Needed: 8,000 a year of the upper bridge that closes the blade hinges of a small folding propeller.

Datum: its underside on the hub's central web (7.8 x 13 mm), propeller axis at the origin, hinges along x.
- Hinge rivets at (±9.5, 0): a 2.95 mm shank ends in a shoulder at the underside. A 2.2 mm tail goes on up and is rolled over to 3.4 mm across and 0.5 mm high, 1.5 mm above the underside; it may not stand proud.
- The propeller's fixing screw: 3 mm shoulder, head 4.5 mm across and 1.3 mm high, its bearing face 1.2 mm above the underside.
- Blade roots 9.6 mm wide turn beneath, in a gap of 2.8 mm.
- Each rivet pulls outward with 80 N at top speed.
- Outdoors, up to 9,000 rpm.

The two blades pull in opposite directions, so the cap is a tie: a straight bar from hinge to hinge, 10.4 mm wide and 2.3 mm thick. It widens to 12.4 mm in the middle to make up for the screw's counterbore.

PA6-GF30 is injection moulded with the counterbores formed by the core. At each hinge a 5 mm counterbore, 0.8 mm deep, leaves 1.5 mm of plastic for the rivet to grip and hides its rolled end. The tail bears on that with 80 / (2.2 x 1.5) = 24 MPa. The hole is 2.3 mm, smaller than the shank, so the rivet's shoulder meets the underside and the squeeze of setting stays in the cap; the blades remain free.

The middle counterbore is 1.1 mm deep, which puts the screw's seat at 1.2 mm. A 0.7 mm radius rounds the upper edge.

The model, in CadQuery:

```python
"""Hub cap."""

import cadquery as cq

SPIGOT_H = 4
HUB_T = 3
HUB_GAP = 2.8
CAP_T = 2.3
HINGE_R = 9.5
BAR_W = 10.4
CAP_BULGE_R = 6.2
PROP_SCREW, PROP_SCREW_HEAD = (3, 3, 3), (4.5, 1.3)  # shoulder diameter and length, thread length; the shoulder seats on the motor's spigot, SPIGOT_H above the hub's underside
RIVET_TAIL_D = 2.2
RIVET_SEAT = (5, 0.8)
HINGES = [(HINGE_R, 0), (-HINGE_R, 0)]

cap = (
    cq.Workplane("XY")
    .slot2D(2 * HINGE_R + BAR_W, BAR_W)
    .extrude(CAP_T)
    .union(cq.Workplane("XY").circle(CAP_BULGE_R).extrude(CAP_T))
)
cap = cap.edges("|Z").filter(lambda e: abs(e.Center().x) < CAP_BULGE_R).fillet(8)
cap = cap.faces(">Z").edges().fillet(0.7)
cap = (
    cap.faces(">Z")
    .workplane(origin=(0, 0, CAP_T))
    .cboreHole(PROP_SCREW[0] + 0.1, PROP_SCREW_HEAD[0] + 0.3, HUB_T + HUB_GAP + CAP_T - SPIGOT_H - PROP_SCREW[1])
    .faces(">Z")
    .workplane(origin=(0, 0, CAP_T))
    .pushPoints(HINGES)
    .cboreHole(RIVET_TAIL_D + 0.1, RIVET_SEAT[0], RIVET_SEAT[1])
)

result = cap
```
